Cover for the top of a delivery drone, 40 a year, white so that it stays cool in the sun. Datum: the deck's upper face on the craft's axis, x aft, mm.

The deck is three-sided: flanks 173 from the axis at 117.5° and 242.5°, 195 at 0°, tips 258 out at 55°, 180° and 305°. Leave about 4 at the flanks for foam. At each tip a 40 mm arm tube leaves, its axis 27 below the deck. The cover should hide the frame's sides, down to about 53 under the deck.

Batteries with handles fill x ±95, y ±111, up to 92. M4 threaded posts end at 88 high at (-199, 0) and (-221, 0), and at 110 high at (83, ±144) and (107, ±128). Rubber washers, 12 across and 2 thick, go above and below the shell. Air at 70 km/h pushes with about 20 N. It comes off at every battery change.

This is a large, light, open shell, so I vacuum-form it from ASA, which keeps its colour and toughness in sunlight. One tool serves 40 a year. Forming asks for draft and soft corners: the sides lean in by 3°, and the roof runs into them in wide curves.

The shell is 170 mm high with a 1.2 mm wall. Its roof stands 117 mm above the deck, which clears the battery handles by 24 mm.

A thumb screw pulls badly on a sloping roof. At each pair of posts I sink a level seat into the shell, 16 mm wide at its floor for the washers, with flared sides that leave the tool. The nose seat lies lower, to suit the shorter posts. Each has two 6 mm holes, loose enough for M4 after the plastic has shrunk.

The arms leave through notches 48 mm wide, open at the rim, with 4 mm round each tube. The cover lifts straight off.

The part in CadQuery (millimetres):

```python
"""Canopy. Its rim is z = 0, 53 mm under the deck's upper face.

ARM_Z, CEILING_Z, DECK_Z, CANOPY_RIM and the shelves' heights count from the ground.
"""

import math
import cadquery as cq


def polar(radius, angle):
    return radius * math.cos(math.radians(angle)), radius * math.sin(math.radians(angle))


def turned(angle, x, y):
    c, s = polar(1, angle)
    return x * c - y * s, x * s + y * c


def both_sides(*points):
    return [(x, side * y) for x, y in points for side in (-1, 1)]


ARM_ANGLES = (180, 305, 55)  # arms A, B, C
ARM_Z = 455
DECK_T = 2
FRAME_GAP = 50
CEILING_Z = ARM_Z + FRAME_GAP / 2
DECK_Z = CEILING_Z + DECK_T
CLAMP_R = (166, 246)
CLAMP_SCREW_Y = 14.5
CANOPY_RIM, CANOPY_H, CANOPY_WALL, CANOPY_DRAFT = 429, 170, 1.2, 3
CANOPY_END, CANOPY_CORNER, BEVEL = 269, (246, 76), (23, 29)
END_ROUND, SIDE_ROUND, REAR_ROUND = (105, 84), (22, 16), (66, 84)  # run and rise of the roof's edges
CHANNEL_DEPTH, CHANNEL_RIM, CHANNEL_SLOPE = 4, 8, 9
NOTCH_W = 48
NOSE_POSTS = [(-199, 0), (-221, 0)]
POST_L = 88
PILLAR_L = 110
POST_HOLE = 6
SHELF_D = 16
SHELF_FLARE = 40
WASHER_T = 2


def flanks():
    """Direction and distance from the centre of the canopy's flat side after each arm."""
    halves = [(b - a) % 360 / 2 for a, b in zip(ARM_ANGLES, ARM_ANGLES[1:] + ARM_ANGLES[:1])]
    return [(a + half, turned(-half, *CANOPY_CORNER)[0]) for a, half in zip(ARM_ANGLES, halves)]


def body_plan(end, side_inset, rear_inset, channel=False):
    """Corners of the three-sided plan: bevelled ends at that radius, flanks set in from the canopy's rim."""
    points, shoulder = [], end - BEVEL[0]
    for k, angle in enumerate(ARM_ANGLES):
        for side, (normal, distance) in ((-1, flanks()[k - 1]), (1, flanks()[k])):
            c, s = polar(1, normal - angle)
            wide = (distance - (side_inset if normal % 360 else rear_inset) - shoulder * c) / abs(s)
            rim = wide - BEVEL[1]
            half = [(end, rim), (shoulder, wide)]
            if channel:
                half = [(end - CHANNEL_DEPTH, rim - CHANNEL_RIM - CHANNEL_SLOPE), (end, rim - CHANNEL_RIM), *half]
            points += [turned(angle, x, side * y) for x, y in half[::side]]
    return points


BALL_PILLARS, FLAT_PILLARS = (both_sides(turned(ARM_ANGLES[2], CLAMP_R[0], side * CLAMP_SCREW_Y)) for side in (1, -1))
PILLARS = BALL_PILLARS + FLAT_PILLARS
NOSE_SHELF_Z, ROOF_SHELF_Z = (DECK_Z + length + WASHER_T + CANOPY_WALL for length in (POST_L, PILLAR_L))
SHELVES = [(NOSE_POSTS, NOSE_SHELF_Z), *[(ends, ROOF_SHELF_Z) for ends in zip(BALL_PILLARS, FLAT_PILLARS)]]


def canopy_section(z, wall):
    def inset(run, rise):
        over = max(z - (CANOPY_H - rise), 0) / (rise - wall)
        return wall + z * math.tan(math.radians(CANOPY_DRAFT)) + (run - wall) * (1 - math.sqrt(max(1 - over ** 2, 0)))

    plan = body_plan(CANOPY_END - inset(*END_ROUND), inset(*SIDE_ROUND), inset(*REAR_ROUND), True)
    section = cq.Wire.makePolygon([cq.Vector(x, y, z) for x, y in plan], close=True)
    return section.fillet2D(11, section.Vertices())


def knob_shelf(ends, z, wall):
    """The room over a level seat for two knobs."""
    (x0, y0), (x1, y1) = ends
    floor = z - CANOPY_RIM - wall
    height = CANOPY_H + 1 - floor
    length, angle = math.dist(*ends), math.degrees(math.atan2(y1 - y0, x1 - x0))
    across = SHELF_D + 2 * wall * math.tan(math.radians(45 - SHELF_FLARE / 2))
    across_top = across + 2 * height * math.tan(math.radians(SHELF_FLARE))
    return (
        cq.Workplane("XY", origin=((x0 + x1) / 2, (y0 + y1) / 2, floor))
        .slot2D(length + across, across, angle)
        .workplane(offset=height)
        .slot2D(length + across_top, across_top, angle)
        .loft()
    )


def canopy_body(wall=0, skirt=0):
    """The canopy as a solid, or the room in it; skirt carries it on below the rim."""
    shoulder = CANOPY_H - END_ROUND[1]
    heights = [-skirt, *(shoulder * f for f in (0.08, 0.22, 0.4, 0.6, 0.8))]
    heights += [shoulder + polar(END_ROUND[1] - wall, a)[1] for a in (0, 13, 26, 39, 51, 61, 70, 78, 84, 90)]
    body = cq.Workplane(obj=cq.Solid.makeLoft([canopy_section(z, wall) for z in heights]))
    for ends, z in SHELVES:
        body = body.cut(knob_shelf(ends, z, wall))
    return body


def canopy_openings():
    notch = (
        cq.Workplane("YZ", origin=(CANOPY_CORNER[0], 0, 0))
        .slot2D(2 * (ARM_Z - CANOPY_RIM) + NOTCH_W, NOTCH_W, 90)
        .extrude(BEVEL[0] + 1)
    )
    openings = cq.Workplane("XY").pushPoints(NOSE_POSTS + PILLARS).circle(POST_HOLE / 2).extrude(CANOPY_H)
    for angle in ARM_ANGLES:
        openings = openings.union(notch.rotate((0, 0, 0), (0, 0, 1), angle))
    return openings


result = canopy_body().cut(canopy_body(CANOPY_WALL, 1).add(canopy_openings()), clean=False)
```
